- Base for a small patch of microwave absorber that rides on a scanner's carriage, under its arm.
- It carries four foam pyramids, 99 mm square and 250 mm tall, two by two at a pitch of 100 mm.
- Behind it: an upright aluminium sheet, 225 mm wide and 85 mm high. Measure from the sheet's top edge.
- Seen from the pyramids, the right-hand 25 mm of the sheet must stay free. They run on upward as its neck and hold its screws. At the lowest position, the tower's base plate reaches 15 mm in under them.
- Above, moving parts of the arm pass 9 mm over that edge.
- Below, the top of the machine's bed comes up to 205 mm under the edge at the lowest position. No metal of the carriage may get nearer to it than 100 mm.
- Absorber depth with the pyramids: at least 250 mm.
- Must not spread fire. 6 a year.

The pyramids need a 200 × 200 mm base, but the sheet is only 85 mm high, because metal must stay away from the bed. So the lower 115 mm of the base hang free, and the base has to carry itself and two pyramids there.

Foam does both jobs. A slab of carbon-loaded, fire-retardant polyurethane absorbs right down to its edge, weighs little, and gives way if something is left lying on the bed. Its lower edge ends 5 mm above the bed's top, which I would not allow a metal part.

It is 50 mm thick. With the pyramids that makes 300 mm of absorber, and leaves a solid block for the overhang.

The upper edge is level with the sheet's, so the arm keeps its 9 mm. The block is sawn and painted. It is glued to the sheet, and the pyramids to it, so it has no holes. It is flush with the sheet's left-hand end, which leaves the 25 mm for the screws free and keeps the foam 10 mm from the tower's base plate.

CAD program (build123d, mm):

```python
"""Low patch.

The origin is the middle of the face that is glued to the sheet. y points up, with the sheet's top edge at y = 100, and z points toward the pyramids.
"""

from build123d import *

UP = (0, 0, 1)
RISING, HANGING = (Align.CENTER, Align.CENTER, Align.MIN), (Align.CENTER, Align.CENTER, Align.MAX)
COUNTERBORE = {2.5: 5, 3: 6, 4: 8, 5: 10, 6: 11, 8: 15}
SUNK_HEAD = 2.24  # ISO 10642: head over thread
LEAD_IN = 0.5
DRILL_POINT = 0.3  # height of a drill's point over its diameter
PYRAMID_PITCH = 100
TILE_T = 50
PATCHES = {"Low patch": (2, 2), "High patch": (1, 1)}  # columns and rows of pyramids; the high patch is another part


def at(origin, z=UP, x=None):
    return Location(Plane(origin, x_dir=x, z_dir=z))


def cut_holes(*rows):
    for row in rows:
        with Locations(*[at(spot, -Vector(row.way)) for spot in row.spots]):
            Cylinder((row.d if row.kind == "tapped" else row.drill) / 2, row.depth, align=HANGING, mode=Mode.SUBTRACT)
            if row.sink:
                Cylinder(COUNTERBORE[row.d] / 2, row.sink, align=HANGING, mode=Mode.SUBTRACT)
            if row.kind == "sunk":
                Cone(row.d / 2, SUNK_HEAD * row.d / 2, (SUNK_HEAD - 1) * row.d / 2, align=HANGING, mode=Mode.SUBTRACT)
            if row.kind in ("seat", "reamed"):
                Cone(row.d / 2, row.d / 2 + LEAD_IN, LEAD_IN, align=HANGING, mode=Mode.SUBTRACT)
            if row.blind and row.kind != "seat":
                Cylinder(row.drill / 2, row.drilled, align=HANGING, mode=Mode.SUBTRACT)
                with Locations((0, 0, -row.drilled)):
                    Cone(0, row.drill / 2, DRILL_POINT * row.drill, align=HANGING, mode=Mode.SUBTRACT)


def foam_base(columns, rows, *holes):
    with BuildPart() as foam:
        Box(columns * PYRAMID_PITCH, rows * PYRAMID_PITCH, TILE_T, align=RISING)
        cut_holes(*holes)
    return foam.part


result = foam_base(*PATCHES['Low patch'])
```
